On top of a robot's wrist, the user plugs tools into two M12 sockets and four M5 air fittings, and this part carries them. It lies in a recess of 51 x 57 mm, about 2 mm deep, with 5.5 mm corners. Four M3 threads lie at ±20 mm along the arm and ±23 mm across, from the recess's centre. Under it is an opening of 34 x 38 mm for the nuts and leads. The sockets have 17 mm flanges, 18 mm screw caps and nuts of 17.3 mm over the corners; the fittings and their nuts measure 8.1 mm over the corners. Yearly need is 1,500, for dry indoor use.

Six connectors have to share an opening of 34 x 38 mm, so the work lies in packing them. I put the two sockets side by side, 7 mm toward the tool and 9.5 mm either side of the middle. Their 18 mm caps then clear each other by 1 mm, and their nuts stay inside the opening.

The four air fittings form a row 11 mm behind the centre, at 9 mm pitch, which leaves 0.9 mm between their corners. The row ends 17.5 mm from the middle, inside the opening's 19.

The plate is laser cut from 2 mm DC01 and painted. That thickness brings it about flush with the wrist, and steel stays flat when caps and nuts are tightened. At 50 x 56 mm it has 0.5 mm of play all round in its recess.

The model, in CadQuery:

```python
"""User plate. Its underside is on z = 0, x runs toward the tool and y across the arm. The recess's centre is at x = -130, y = 0."""

import cadquery as cq

LID_T = 2
CLEAR = {2.5: 2.9, 3: 3.4, 4: 4.5, 5: 5.5, 6: 6.6, 8: 9, 12: 13.5}


def four(u, v, about=(0, 0)):
    return [(about[0] + a * u, about[1] + b * v) for a, b in ((1, 1), (-1, 1), (-1, -1), (1, -1))]


USER_X = -130
USER_PLATE = (50, 56)
AIR_OUT, USER_SOCKETS = [(-141, y) for y in (-13.5, -4.5, 4.5, 13.5)], [(-123, -9.5), (-123, 9.5)]
USER_SCREWS = four(20, 23, (USER_X, 0))

result = (
    cq.Workplane("XY")
    .center(USER_X, 0)
    .rect(*USER_PLATE)
    .extrude(LID_T)
    .edges("|Z")
    .fillet(5)
    .faces(">Z")
    .workplane(origin=(0, 0, LID_T))
    .pushPoints(USER_SCREWS)
    .hole(CLEAR[3])
    .pushPoints(USER_SOCKETS)
    .hole(12.4)
    .pushPoints(AIR_OUT)
    .hole(5.3)
)
```
